Two DC sockets sit side by side in a cabinet's rear panel, with no screw holes of their own. I need the one part that holds both from inside.

Take the panel's inner face as zero depth and the midpoint between the sockets as centre. The sockets are centred 14 mm above and below it. Each body is 48 wide and 16 high and runs 42 mm inward; its collar, 53 x 21 and 2.4 thick, lies against the panel. Four M3 screws come through the panel at 24 mm either side and 37 mm above and below centre, and only their heads may show outside.

Pushing in a plug loads one socket inward with 100 N. A breaker's body begins 46 mm below centre, and the panel's side lips stand 39.9 mm out. The part must be earthed through its contact with the panel. 4,000 a year.

The panel already stops the sockets from being pulled out, so this part only has to press the collars against it and resist the 100 N push.

It is a flat 1.2 mm galvanised plate, 70 x 86, inside the lips and the breaker. A pocket is pressed into it with a form tool on the turret punch, drawn 2.2 mm deep, 0.2 mm less than the collars. A pocket as deep as the collars has nothing to press them with: formed 0.1 mm too deep, it lets the sockets rattle by as much. Here the collars stand 0.2 mm proud of the pocket; the screws pull the plate's edges onto the panel, and the steel, slightly bent, keeps pressing on the collars. The pocket's floor is 56 x 52 and the two collars together take 53 x 49, which leaves 1.5 mm around for tolerance. The walls slope at 45 degrees, which a single stroke can form.

Two windows, 48.5 x 16.5, pass the bodies with 0.25 mm a side. About 2.2 mm of steel then overlaps each collar all round and takes the push.

Holes for clinch nuts stand outside the pocket, on flat sheet, so the screws go in from the rear with no loose nuts. Bare zinc against the panel gives the earth contact.

The model, in FreeCAD:

```python
"""Port plate."""

import FreeCAD as App
import Part
from FreeCAD import Vector

SIDES = (-1, 1)
X = Vector(1, 0, 0)
Y = Vector(0, 1, 0)
Z = Vector(0, 0, 1)
THICK = 1.2
CLINCH = {3: (4.2, 6.3, 1.5), 4: (5.4, 7.9, 2)}  # self-clinching nuts: hole, body, height
EMBOSS_R = 3
PLAY = 0.5
PORTS_Z = 3
PORT_PITCH = 28
PORT = (48, 16)
PORT_COLLAR = 2.4
PORT_SQUEEZE = 0.2  # the collars stand so far proud of the pocket, and the screws bend the plate onto them
PORT_Z = [PORTS_Z + s * PORT_PITCH / 2 for s in SIDES]
PORT_POCKET, PORT_SCREWS = (56, 52), [(a * 24, b * 37) for a in SIDES for b in SIDES]
PORT_NUTS = [(Vector(x, -THICK, z), -Y, 3) for x, z in PORT_SCREWS]


def across(size, middle=0):
    return middle - size / 2, middle + size / 2


def slab(xs, ys, zs):
    """A box between limits."""
    return Part.makeBox(xs[1] - xs[0], ys[1] - ys[0], zs[1] - zs[0], Vector(xs[0], ys[0], zs[0]))


def nut_holes(nuts, t):
    return [Part.makeCylinder(CLINCH[d][0] / 2, t, at, -way) for at, way, d in nuts]


def rounded_rectangle(length, width, r, z):
    """A closed wire at height z, centred on the Z axis."""
    x, y = length / 2 - r, width / 2 - r
    corners = [(x, y, 0), (-x, y, 90), (-x, -y, 180), (x, -y, 270)]
    arcs = [Part.makeCircle(r, Vector(a, b, z), Z, turn, turn + 90) for a, b, turn in corners]
    edges = []
    for i, arc in enumerate(arcs):
        edges += [Part.makeLine(arcs[i - 1].Vertexes[-1].Point, arc.Vertexes[0].Point), arc]
    return Part.Wire(edges)


def emboss(at, length, width, height):
    """A pressed rise towards -Y with walls at 45 degrees; length and width are those of its top."""
    sections = []
    for rise in (0, height):
        grow = height - rise
        sections.append(rounded_rectangle(length + 2 * grow, width + 2 * grow, EMBOSS_R + grow, rise))
    shape = Part.makeLoft(sections, True, True)
    shape.Placement = App.Placement(at, App.Rotation(X, 90))
    return shape


plate = slab(across(70), (-THICK, 0), across(86))
pocket = emboss(Vector(0, -THICK, 0), *PORT_POCKET, PORT_COLLAR - PORT_SQUEEZE)
plate = plate.fuse(pocket).removeSplitter()
plate = plate.cut(pocket.translated(Y * THICK))

ports = [slab(across(PORT[0] + PLAY), (-5, 0), across(PORT[1] + PLAY, z - PORTS_Z)) for z in PORT_Z]
plate = plate.cut(ports + nut_holes(PORT_NUTS, THICK))

result = plate.removeSplitter()
Part.show(result)
```
